The base holds a hanging three-armed robot together. Datum is its underside and centre. Each arm's upright bracket, 20 mm thick, hangs against the underside, 120° apart. In each arm's direction, on a line 38 mm to the left, seen from above and looking outward, it has M10 threads at 160 and 200 mm, a 7 mm dowel at 180 and a 6 mm locating pin at 132 that stands up 7 mm.

Midway between the arms, three M16 screws come down on a 320 mm circle, each through a 50 mm round spacer that stands on the base, and end 5 mm above the datum. In the centre stands a turning drive, 182 mm tall and 60 across at its foot, with a 40 mm pilot and four M5 threads on a 52 circle. The roof sheet lies 205 mm up.

Each arm puts in up to 135 Nm. 30 a year; dry food hall.

One flat plate can locate all three arms and the drive, so I rout it from 25 mm 6061 plate, drill it in a jig and powder coat it. A drill alone leaves holes too loose to locate anything, so the dowel and locating pin holes are reamed and the pilot hole is bored, all to H7. All holes, the well's floor and the seats of brackets, spacers and screw heads must be masked before coating: some 0.08 mm of powder on each wall would keep the pins and the drive's pilot out, and under a clamped seat it would creep and slacken the screws. At thirty a year a casting pattern wouldn't pay.

The outline is a hexagon, 436 mm across flats, with corners rounded to 40. The outermost M10 hole, at 200 mm, keeps more than its own diameter of metal to the edge.

Thickness is set by the M16 threads, which get 20 mm of engagement. On top of 25 mm, though, the drive would reach 207 and hit the roof. A well 5 mm deep lowers it to 202, and the pilot hole sits in its floor.

An arm's 135 Nm, taken by a strip only 60 mm wide, gives 135,000 / 6,250 = 22 MPa. For each bracket there is a through hole for the dowel and a blind one, 8 mm deep, for the locating pin.

The part in build123d (millimetres):

```python
"""Robot base."""

import math
from build123d import *

X, Y, Z = Vector(1, 0, 0), Vector(0, 1, 0), Vector(0, 0, 1)
DOWN = (Align.CENTER, Align.CENTER, Align.MAX)
CLEAR = {3: 3.4, 4: 4.5, 5: 5.5, 6: 6.6, 8: 9, 10: 11, 12: 13.5, 16: 17.5}
LEAD_IN = 0.5


def at(point, z=Z, x=None):
    """The place at a point whose own Z, and X if given, lie that way."""
    z = Vector(z)
    return Location(Plane(Vector(point), x_dir=x or (Y if abs(z.normalized().X) > 0.99 else X - z * (z.X / z.length ** 2)), z_dir=z))


def around(diameter, count, z=0, start=0):
    turns = [math.radians(start + 360 * k / count) for k in range(count)]
    return [(diameter / 2 * math.cos(a), diameter / 2 * math.sin(a), z) for a in turns]


def drill(spots, diameter, depth, lead_in=0):
    """Holes that go in at each spot, against its Z."""
    with Locations(*spots):
        Cylinder(diameter / 2, depth, align=DOWN, mode=Mode.SUBTRACT)
        if lead_in:
            Cone(diameter / 2, diameter / 2 + lead_in, lead_in, align=DOWN, mode=Mode.SUBTRACT)


ROBOT_PCD = 320
SHOULDER_R = 180
LEGS = [Rot(0, 0, turn) for turn in (0, 120, 240)]
DECK_T = 25
DECK_R = 218
DECK_WELL = 5
ARM_T = 36
BRACKET_T = 20
BRACKET_BOLTS, BRACKET_DOWEL, BRACKET_DIAMOND = (-20, 20), 0, -48
RED_SEAT = 30
DIAMOND_D = 6
DIAMOND_SEAT = 8


def bracket_tops(xs, z):
    return [leg * Pos(SHOULDER_R + x, ARM_T / 2 + RED_SEAT - BRACKET_T / 2, z) for leg in LEGS for x in xs]


TURN_PILOT = 40
TURN_PCD = 52

with BuildPart() as base:
    with BuildSketch() as outline:
        RegularPolygon(DECK_R, 6, major_radius=False, rotation=30)
        fillet(outline.vertices(), 40)
    extrude(amount=DECK_T)
    drill([(0, 0, DECK_T)], 90, DECK_WELL)
    drill([(0, 0, DECK_T - DECK_WELL)], TURN_PILOT, DECK_T, LEAD_IN)
    drill(around(TURN_PCD, 4, DECK_T, 45), CLEAR[5], DECK_T)
    drill(around(ROBOT_PCD, 3, DECK_T, 60), 16, DECK_T)
    drill(bracket_tops(BRACKET_BOLTS, DECK_T), CLEAR[10], DECK_T)
    drill(bracket_tops([BRACKET_DOWEL], DECK_T), 7, DECK_T)
    drill([spot * at((0, 0, 0), -Z) for spot in bracket_tops([BRACKET_DIAMOND], 0)], DIAMOND_D, DIAMOND_SEAT)

result = base.part
```
